We need the plate that carries everything on a small indoor robot car, 20,000 a year. Datum: centre of the car, x forward, y left.

On top stand M3 posts at x -78.5 and -54.5, y ±17.5 (battery); x -33 and 4, y ±18.5 (driver); x 67, y ±9.5 (camera). Their screws come from below. Underneath sit two motor brackets, each with M3 screws at x ±46.9, y ±8, and 3 mm pegs, 1.5 high, at x ±46.9 and ±66.9 on the centre line. The pegs must hold each axle square within 0.5°.

Eight 1.6 mm motor leads pass through near x -15, and two jumper leads with 2.5 mm square plugs pass down and up again between x 24 and 36.

The tyres' inner faces are at y ±41.5. The car weighs up to 600 g on a 135 mm wheelbase; keep the sag under 2 mm.

Every interface is a hole in one plane, so a flat sheet does the job. Laser cutting makes all the holes in one set-up and needs no tool.

I choose 3 mm acrylic. The weakest section is across the lead slot, where 46 mm of width remains. With all 5.9 N at mid-span, and that section taken over the whole length, the sag is 1.0 mm and the stress 3 MPa. A 2 mm sheet would sag 3.3 mm.

The outline is 170 x 76 mm with 8 mm corners. It leaves 3.5 mm to each tyre and 4.8 mm of material behind the rearmost holes.

Screw holes are 3.4 mm, so the screws don't wedge in a brittle sheet. The peg holes are closer, at 3.15 mm: 0.15 mm of play over 20 mm is 0.4°. The lead slot is 11 x 30 mm and the jumper slot 17 x 20 mm, both with 3 mm corner radii so that no sharp corner starts a crack.

The part in build123d (millimetres):

```python
"""Deck."""

from build123d import *

CUT = Mode.SUBTRACT
M3_CUT = 3.4
WHEELBASE = 135
SHEET = 3
DECK_L, DECK_W, DECK_CORNER = 170, 76, 8  # outline
LEAD_SLOT_X, LEAD_SLOT = -15, (11, 30)  # size
JUMPER_SLOT_X, JUMPER_SLOT = 30, (17, 20)  # size
BOLT_X = 20.6
BRACKET_SCREW_Y = 8
LOCATOR_D = 3
LOCATOR_PLAY = 0.15
LOCATOR_XS = (0, 20)
BRACKET_X = WHEELBASE / 2 - BOLT_X
BOX_X = -66.5
BOX_POSTS = [(a * 12, b * 17.5) for a in (1, -1) for b in (1, -1)]
DRIVER_X = -14.5
DRIVER_HOLE_PITCH = 37
DRIVER_POSTS = [(a * DRIVER_HOLE_PITCH / 2, b * DRIVER_HOLE_PITCH / 2) for a in (1, -1) for b in (1, -1)]
CAMERA_POST_X, CAMERA_POST_Y = 67, 9.5
DECK_POSTS = ([(BOX_X + x, y) for x, y in BOX_POSTS] + [(DRIVER_X + x, y) for x, y in DRIVER_POSTS]
              + [(CAMERA_POST_X, s * CAMERA_POST_Y) for s in (1, -1)])
BRACKET_SCREWS = [(a * BRACKET_X, b * BRACKET_SCREW_Y) for a in (1, -1) for b in (1, -1)]

with BuildPart() as deck:
    with BuildSketch():
        RectangleRounded(DECK_L, DECK_W, DECK_CORNER)
        with Locations(*DECK_POSTS, *BRACKET_SCREWS):
            Circle(M3_CUT / 2, mode=CUT)
        with Locations(*[(a * (BRACKET_X + x), 0) for a in (1, -1) for x in LOCATOR_XS]):
            Circle((LOCATOR_D + LOCATOR_PLAY) / 2, mode=CUT)
        for x, size in ((LEAD_SLOT_X, LEAD_SLOT), (JUMPER_SLOT_X, JUMPER_SLOT)):
            with Locations((x, 0)):
                RectangleRounded(*size, SHEET, mode=CUT)
    extrude(amount=SHEET)

result = deck.part
```
